This is the underside of the locker, where the robot's deck drives in and lifts. Origin: middle of the docking area, at the plane where the deck's pads press. x is the drive-in direction.

- Above: two 25 mm square beams along y, at x = ±125, to be joined for good. Four pads press below them, at y = ±108, with 904 N in all. The full locker's weight lies about 45 towards +y, so the two pads there take about 320 N each and the other two about 130 N each.
- Two guide rails along x, 3 mm thick, inner faces 380 apart. Each is held by four M4 screws from inside, at x = ±45 and ±140, 9 below the plane.
- Two plastic sockets for the docking pins at (60, 137) and (−60, −137): 56 mm spigots, each with three 2.9 mm screws from below on a 34 mm radius.
- A contact block at the middle, 30 × 58, with M4 screws at y = ±36.

In x there is room from −200 to 215. 200 a year, wiped now and then.

The deck needs a flat roof with a wall on each side for the rails, which is a channel. One 2 mm S235 sheet is laser-cut with all its holes and folded twice, so that sockets, contacts and rails keep their places to each other.

The walls are 386 apart inside: 380 plus two 3 mm rails. They reach 16 mm down, enough for the screws at 9 mm. Their holes are 5.4 mm for pressed-in M4 nuts, because nobody can hold a loose nut behind them.

The plate runs from −200 to 214. The pads press directly under the beams, so the lifting force goes through the sheet's thickness and does not bend it. That is why 2 mm is enough.

The socket holes are 56.3 and the contact opening 31 × 59, for easy fitting. Mild steel welds to the beams, and the whole frame is powder coated together.

The model, in CadQuery:

```python
"""Dock plate. The channel under the locker that the deck runs into.

z counts from the floor, with the locker lifted; the deck's pads press at z = 412."""

import math
import cadquery as cq

STEEL_T = 2
PIN_AT = (60, 137)
FEED_SCREWS = [(0, -36), (0, 36)]
LOCKER_Z = 392
BACK_SEAM = -200  # the locker's back cover begins here, and the plate ends
FACE_X, FACE_T = 217, 2  # front and thickness of the locker's front sheet; the plate ends behind it
CHANNEL_Y, CHANNEL_Z = 190, 412
GUIDE_RAIL_T = 3
GUIDE_RAIL_SCREWS = [(x, 403) for x in (-140, -45, 45, 140)]
CARCASS_FRONT = FACE_X - FACE_T
CLEAR = {3: 3.4, 4: 4.5, 5: 5.5, 6: 6.6, 8: 9}  # ISO 273 medium
CLINCH = {3: (4.2, 6.3, 1.5), 4: (5.4, 7.9, 2), 6: (8.7, 11, 4)}  # shank, body, height


def polar(r, degrees):
    return r * math.cos(math.radians(degrees)), r * math.sin(math.radians(degrees))


def around(centres, offsets):
    return [(x + u, y + v) for x, y in centres for u, v in offsets]


def both_ends(spots):
    """The spots, and the same again half a turn round."""
    return list(spots) + [(-x, -y) for x, y in spots]


def bar(width, top, radius):
    """A bar along the plate, from the channel's lower edge up to top, with its upper long edges rounded."""
    bottom = LOCKER_Z + 4
    return (
        cq.Workplane("XY", origin=(BACK_SEAM, 0, bottom))
        .box(CARCASS_FRONT - 1 - BACK_SEAM, width, top - bottom, centered=(False, True, False))
        .edges("|X and >Z")
        .fillet(radius)
    )


SOCKET_SPIGOT, SOCKET_SCREWS = 56, [polar(34, a) for a in (90, 210, 330)]

y = CHANNEL_Y + GUIDE_RAIL_T
plate = bar(2 * (y + STEEL_T), CHANNEL_Z + STEEL_T, 2 * STEEL_T).cut(bar(2 * y, CHANNEL_Z, STEEL_T))

rail_holes = (
    cq.Workplane("XZ")
    .pushPoints(GUIDE_RAIL_SCREWS)
    .circle(CLINCH[4][0] / 2)
    .extrude(y + STEEL_T, both=True)
)
plate = plate.cut(rail_holes)

plate = (
    plate.copyWorkplane(cq.Workplane("XY", origin=(0, 0, CHANNEL_Z + STEEL_T)))
    .pushPoints(both_ends([PIN_AT]))
    .hole(SOCKET_SPIGOT + 0.3, STEEL_T)
    .pushPoints(around(both_ends([PIN_AT]), SOCKET_SCREWS))
    .hole(CLEAR[3], STEEL_T)
    .pushPoints(FEED_SCREWS)
    .hole(CLEAR[4], STEEL_T)
)

feed_opening = (
    cq.Workplane("XY", origin=(0, 0, CHANNEL_Z))
    .rect(31, 59)
    .extrude(STEEL_T)
    .edges("|Z")
    .fillet(2)
)
plate = plate.cut(feed_opening)

result = plate
```
